A camping chair's armrest is a cloth strap whose front end lies across a level tube. This piece, under the strap, keeps it there. Datum: the tube's capped end; distances run back along the tube.

- Tube: 16 mm, straight for 50 mm from the datum, then it bends down.
- The strap's outer edge is 16 mm beyond the datum and is bound with 8 mm of tape together with this piece.
- A 4 mm blind rivet with a 9 mm washer, set from below at 19 mm, pins this piece to the tube.
- The strap pulls nearly square to the tube, up to about 140 N, when an elbow rests on it. When the chair is folded the strap goes slack and must not slip off.
- The same piece is used on both arms.
- Outdoor use, wet and dry.
- Quantity: 400,000 a year.

The strap alone would slide off the tube as soon as it went slack, so a second ply closes it into a pocket. I take 0.5 mm coated polyester, die-cut, as it is sewn to cloth and has to fold with it.

The piece starts 49 mm back from the capped end, just short of the bend, and runs 16 mm past the cap into the tape: 65 mm in all. Across the tube it spans 52 mm. The cloth leaves the tube at 30° on each side and reaches the strap about 20 mm from the axis, so some 6 mm on each side lie flat for stitching. Cut flat, it is about 56 mm wide.

One 4.2 mm hole takes the rivet. The pull comes nearly square to the tube, so the cloth bears on the tube itself and the rivet only has to stop it from creeping lengthwise. The piece is symmetrical about the tube and fits either arm.

CAD program (OpenSCAD, mm):

```openscad
// Arm pocket, as it hangs round the tube: y runs outwards along the tube's axis,
// with the capped end at y = 379; z is up.

$fn = 96;

TUBE = 16;
POCKET_RIVET_X = 360;
BLIND_HOLE = 4.2;
CLOTH = 0.5;
CLOTH_ROOM = 500; // more than the piece reaches from the origin
TIP_WRAP = 30;
TIP_RADIUS = 15;
ARM_X = 395;
POCKET_X = 330;
POCKET_W = 52;
INNER_CORNER = 3;
OUTER_CORNER = 12;
ARC_STEPS = 16;

// where the bends beside the tube are centred
BEND_U = TUBE / 2 / sin(TIP_WRAP) + TIP_RADIUS * tan(TIP_WRAP / 2);

// The point on a circle at an angle clockwise from its top.
function around(u, v, radius, angle) =
    [u + radius * sin(angle), v + radius * cos(angle)];

// Points along an arc, from one such angle to another.
function arc(u, v, radius, start, end) =
    [for (i = [0:ARC_STEPS]) around(u, v, radius, start + (end - start) * i / ARC_STEPS)];

// Points along cloth that hangs round the tube, shifted upwards.
function drape(shift) =
    let (bend = TIP_RADIUS + shift, hump = TUBE / 2 - shift)
    concat(
        [[-POCKET_W / 2 - 5, shift]],
        arc(-BEND_U, -TIP_RADIUS, bend, 0, TIP_WRAP),
        arc(0, 0, hump, 180 + TIP_WRAP, 180 - TIP_WRAP),
        arc(BEND_U, -TIP_RADIUS, bend, -TIP_WRAP, 0),
        [[POCKET_W / 2 + 5, shift]]
    );

function reversed(points) = [for (i = [len(points) - 1:-1:0]) points[i]];

module cloth() {
    lower = drape(-CLOTH);
    upper = drape(0);

    rotate([90, 0, 0])
        linear_extrude(height = 2 * CLOTH_ROOM, center = true)
            polygon(concat(upper, reversed(lower)));
}

module shape() {
    linear_extrude(height = 2 * CLOTH_ROOM, center = true)
        difference() {
            hull()
                for (side = [-1, 1]) {
                    translate([side * (POCKET_W / 2 - INNER_CORNER), POCKET_X + INNER_CORNER])
                        circle(r = INNER_CORNER);
                    translate([side * (POCKET_W / 2 - OUTER_CORNER), ARM_X - OUTER_CORNER])
                        circle(r = OUTER_CORNER);
                }
            translate([0, POCKET_RIVET_X])
                circle(d = BLIND_HOLE);
        }
}

intersection() {
    cloth();
    shape();
}
```
